This plate strips eight used tips from a pipetting head. One is needed per machine, 100 a year.

Datum: middle of the row of cones, on the underside of the fixed plate against which the ejector rests. The row runs along Y, Z up.

- Cones: up to 5.45 mm across, pitch 9 mm. The ejector slides along them.
- Tips: collars 7 mm across, tops at Z -5.5, seated over 7 mm. Each takes up to 60 N to break loose, then little.
- Two push rods, 5 mm across with M3 threads in their ends, meet it at X 10, Y ±33.5. They move it down 10.5 mm.
- The drive leaves 120 N for the tips, so they cannot all break loose at once. Every tip must still come fully off.
- Four button heads, 5.7 mm across and 1.65 high, stand down from the fixed plate at X ±6, Y ±18.
- Splashes; wiped with 70% ethanol.

The drive's 120 N is enough for two tips at 60 N. So the underside is stepped: the outermost pair of tips is met first, and each pair further in 0.5 mm later. Working in pairs from both ends also loads the two rods equally.

The plate is 4 mm thick at its ends and 2.5 mm in the middle. The ends start 1.5 mm above the collars and push 10.5 - 1.5 = 9 mm; the middle pushes 7.5 mm, still more than the 7 mm seat.

The last pair bends it most: 60 N x (33.5 - 4.5) mm = 1.74 N·m. Across a cone hole 22 mm of width remains: 1,740 / (22 x 2.5² / 6) = 76 MPa. Stainless 304 bears that, and ethanol too, uncoated. The steps are milled, with the holes drilled from the same side.

Cone holes are 6 mm, smaller than the 7 mm collars. Four 6.5 mm holes let the plate close over the button heads. The rods' screws are countersunk, so nothing stands below the face.

The model, in CadQuery:

```python
"""Ejector. Its stepped underside breaks the tips loose two at a time.

The underside of its ends is at z = 0; the brief's datum is its top face, at z = 4.
"""

import cadquery as cq

CLEAR = {2.5: 2.9, 3: 3.4, 4: 4.5, 5: 5.5, 6: 6.6}  # ISO 273 clearance holes

WELL_PITCH = 9
BACK_X = (-16, -10)
BLOCK_X = (BACK_X[1], 16)
BLOCK_HALF = 39
CONE_HOLE = 6
RODS = [(10, -33.5), (10, 33.5)]
EJECTOR_T = 4
EJECTOR_X = (BLOCK_X[0] - 1, BLOCK_X[1] + 1)
EJECTOR_STEPS = [(WELL_PITCH * (4 - k), 0.5 * k) for k in (1, 2, 3)]  # half width and depth


def block(half, height):
    """A block as long as the ejector in X, standing on z = 0."""
    return cq.Workplane("XY", origin=(EJECTOR_X[0], 0, 0)).box(
        EJECTOR_X[1] - EJECTOR_X[0], 2 * half, height, centered=(False, True, False)
    )


result = (
    block(BLOCK_HALF, EJECTOR_T)
    .edges("|Z")
    .fillet(2)
    .faces("<Z")
    .workplane(origin=(0, 0, 0))
    .rarray(1, WELL_PITCH, 1, 8)
    .hole(CONE_HOLE)
    .rarray(12, 36, 2, 2)
    .hole(6.5)
    # Countersinks for ISO 10642 heads.
    .pushPoints(RODS)
    .cskHole(CLEAR[3], 2 * 1.12 * 3, 90)
)

for half, depth in EJECTOR_STEPS:
    result = result.cut(block(half, depth))
```
